This shaft takes torque from a bevel wheel and drives the output wheel of a gear motor, turning 4.64 times for each turn of that wheel. Positions are from the housing's middle plane. The bevel wheel has a 30 H6 bore, lies from 11 to 49 mm and is driven through a key of 8 x 7 x 32 mm. The output wheel has 65 teeth from -42 to 6 mm: normal module 2.5, 20° pressure angle, 15° left-hand helix, shift -0.4, axis 102.23 mm away. Taper bearings with a 30 mm bore have their cones from 57 to 77 mm on both sides, and loose rings fill the 8 mm inboard of each. Caps close the housing from 90 mm outward. Peak torque is 334 N m, in both directions, in oil. The yearly need is 3,000.

A ratio of 4.64 to 65 teeth means 14 teeth. With so few, I shift the profile by +0.4, which thickens the roots and balances the wheel's -0.4. The root diameter is 32 mm, too small to put a keyed bore inside, so pinion and shaft are one piece.

The teeth run from -49 to 11 mm. They overlap the wheel at both ends, and their end faces are the shoulders for the bevel wheel and one ring. The roots stand 1 mm above the 30 mm journals, so the hob runs out freely at both ends. The bearing journals are 30.02 mm and the wheel's seat is 30.05 mm for a shrink fit.

The keyseat leaves 26 mm of depth. A plain 26 mm bar would see 97 MPa of shear at 334 N m, and bending by the tooth forces comes on top, which calls for a strong steel. The shaft is turned from 20MnCr5 bar, hobbed and case-hardened, and its seats are ground.

CAD program (FreeCAD, mm):

```python
"""Countershaft."""

import FreeCAD as App
import Part
from FreeCAD import Vector
from math import acos, atan, cos, degrees, pi, radians, sin, tan

FINAL_PINION = dict(teeth=14, module=2.5, helix=15, shift=0.4, width=60)  # of the bevel wheel's hand: its thrust opposes the wheel's larger one
PRESSURE_ANGLE, BACKLASH = 20, 0.07  # off each tooth: 0.14 on the pitch circles of a pair


def pitch_radius(gear):
    return gear["teeth"] * gear["module"] / cos(radians(gear["helix"])) / 2


def tip_radius(gear):
    return pitch_radius(gear) + gear["module"] * (1 + gear["shift"])


def twist(gear, length):
    """Degrees that a tooth winds over this length."""
    return degrees(length * tan(radians(gear["helix"])) / pitch_radius(gear))


def polar(r, angle):
    return Vector(r * cos(radians(angle)), r * sin(radians(angle)), 0)


KEYS = {16: (5, 5, 20, 3, 2.3), 22: (6, 6, 25, 3.5, 2.8), 28: (8, 7, 18, 4, 3.3), 30: (8, 7, 32, 4, 3.3), 50: (14, 9, None, 5.5, 3.8),
        75: (20, 12, 50, 7.5, 4.9)}  # DIN 6885: width, height, length, depth in the shaft, depth in the hub
K6 = 0.005
BEVEL_TIGHT = 0.025
JOURNAL = 30
HUB_END = 49
COUNTER_END = 79
HUB_START = FINAL_PINION["width"] - HUB_END


def turned(profile):
    """A body of revolution about z from (radius, height) corners."""
    points = [Vector(r, 0, z) for r, z in profile]
    face = Part.Face(Part.makePolygon(points + points[:1]))
    return face.revolve(Vector(0, 0, 0), Vector(0, 0, 1), 360)


def keyseat(d, middle):
    width, height, length, depth = KEYS[d][:4]
    x, y = d / 2 - depth, width / 2
    low, high = middle - length / 2, middle + length / 2
    a, b = Vector(x, -y, low + y), Vector(x, -y, high - y)
    c, e = Vector(x, y, high - y), Vector(x, y, low + y)
    outline = Part.Wire([
        Part.LineSegment(a, b).toShape(),
        Part.Arc(b, Vector(x, 0, high), c).toShape(),
        Part.LineSegment(c, e).toShape(),
        Part.Arc(e, Vector(x, 0, low), a).toShape(),
    ])
    return Part.Face(outline).extrude(Vector(height, 0, 0))


def spline(points):
    curve = Part.BSplineCurve()
    curve.interpolate(points)
    return curve.toShape()


def helical_teeth(gear):
    """Involute teeth from z = 0 up; a tooth starts on +x."""
    teeth, module, shift, width = gear["teeth"], gear["module"], gear["shift"], gear["width"]
    pitch, tip = pitch_radius(gear), tip_radius(gear)
    angle = atan(tan(radians(PRESSURE_ANGLE)) / cos(radians(gear["helix"])))
    base, root = pitch * cos(angle), tip - 2.25 * module

    def half_tooth(r):
        roll = acos(min(base / r, 1))
        return degrees((pi / 2 + 2 * shift * tan(radians(PRESSURE_ANGLE))) / teeth - BACKLASH / 2 / pitch + tan(angle) - angle - tan(roll) + roll)

    radii = [root + (tip - root) * k / 6 for k in range(7)]
    flank = [polar(r, half_tooth(r)) for r in radii]
    other = [polar(r, 360 / teeth - half_tooth(r)) for r in radii]
    one = [Part.Arc(polar(tip, -half_tooth(tip)), Vector(tip, 0, 0), flank[-1]).toShape(), spline(flank[::-1]),
           Part.Arc(flank[0], polar(root, 180 / teeth), other[0]).toShape(), spline(other)]
    outline = Part.Wire([edge.rotated(Vector(0, 0, 0), Vector(0, 0, 1), 360 * k / teeth) for k in range(teeth) for edge in one])

    # Sweep up the axis, turned by a helix
    axis = Part.Wire(Part.makeLine(Vector(0, 0, 0), Vector(0, 0, width)))
    helix = Part.Wire(Part.makeHelix(360 / twist(gear, width) * width, width, 1))
    sweep = Part.BRepOffsetAPI.MakePipeShell(axis)
    sweep.setAuxiliarySpine(helix, True, 0)
    sweep.add(outline)
    sweep.build()
    sweep.makeSolid()
    return sweep.shape()


BEVEL_KEY_AT = (HUB_START + HUB_END) / 2

r, seat = JOURNAL / 2 + 2 * K6, JOURNAL / 2 + BEVEL_TIGHT
shaft = turned([(0, -COUNTER_END), (r - 1, -COUNTER_END), (r, 1 - COUNTER_END), (r, 0), (seat, 0), (seat, HUB_END - 1), (r, HUB_END),
                (r, COUNTER_END - 1), (r - 1, COUNTER_END), (0, COUNTER_END)])
pinion = helical_teeth(FINAL_PINION).translated(Vector(0, 0, -HUB_END))
shaft = shaft.fuse(pinion).removeSplitter()
shaft = shaft.cut(keyseat(JOURNAL, BEVEL_KEY_AT))

result = shaft
Part.show(result)
```
